A sloping control console runs across the front of a cabinet, and three blocks under it hold it up. Make one shape for all three: 6,000 a year.

Take the cabinet's floor and the back of the console's front rail as zero. The underside of the console board is 25.4 mm above the floor at the rail and rises toward the rear at 20 degrees. An upright panel, covered with cloth, stands 45.5 mm behind the rail. The block fills the space between rail, floor, board and panel.

The two outer blocks tie the console to that panel. A 2.5 x 25 mm wood screw comes through 9 mm of panel and 0.5 mm of cloth, 20 mm above the floor. The middle block stands in a gap of 27 mm between two circuit boards. The load is finger pressure on the keys. None of it is seen.

Nobody sees this block and it is only pressed on, so it is bare MDF. It is sawn as a strip to the sloped section and cut off in 15 mm lengths.

The section follows its neighbours: 45.5 mm deep, 25.4 mm high at the rail and 42 mm at the back, with the top at 20 degrees. The board rests on the whole slope, and the faces toward rail and board are broad enough to glue.

The 15 mm thickness leaves the middle block 12 mm of room in all in its 27 mm gap. It also gives the screw 6.6 mm of board on either side of its pilot.

That pilot is 1.8 mm across and 16 mm deep, 20 mm up in the back face; the screw reaches 15.5 mm. The middle block has the hole too and doesn't use it, which keeps all three alike.

The model, in FreeCAD:

```python
"""Console block."""

from math import cos, radians, tan

import FreeCAD as App
import Part
from FreeCAD import Vector

FOOT_H = 5
BOARD_T = 15
FLOOR_Z = FOOT_H + BOARD_T
PILOT_D = 1.8
PILOT_DEPTH = 16
CLOTH_T = 0.5
PANEL_Y = 58
FACE_Y = PANEL_Y - CLOTH_T
SLOPE, CONSOLE_Y, CONSOLE_Z, CONSOLE_T = 20, 3, 48.5, 6
RAIL_T = 9
BLOCK_T = 15
BLOCK_SCREW_Z = 20
RAIL_H = CONSOLE_Z - CONSOLE_T / cos(radians(SLOPE)) - FLOOR_Z
BLOCK_H, BLOCK_W = RAIL_H + RAIL_T * tan(radians(SLOPE)), FACE_Y - CONSOLE_Y - RAIL_T


def lean(height, angle):
    return height * tan(radians(angle))


def strip(section, length):
    """A sawn strip along x from its (y, z) corners."""
    points = [Vector(-length / 2, y, z) for y, z in section]
    outline = Part.makePolygon(points + points[:1])
    return Part.Face(outline).extrude(Vector(length, 0, 0))


BLOCK_SECTION = [(0, 0), (BLOCK_W, 0), (BLOCK_W, BLOCK_H + lean(BLOCK_W, SLOPE)), (0, BLOCK_H)]

pilot = Part.makeCylinder(
    PILOT_D / 2, PILOT_DEPTH, Vector(0, BLOCK_W, BLOCK_SCREW_Z), Vector(0, -1, 0)
)
block = strip(BLOCK_SECTION, BLOCK_T).cut(pilot)

result = block
Part.show(result)
```
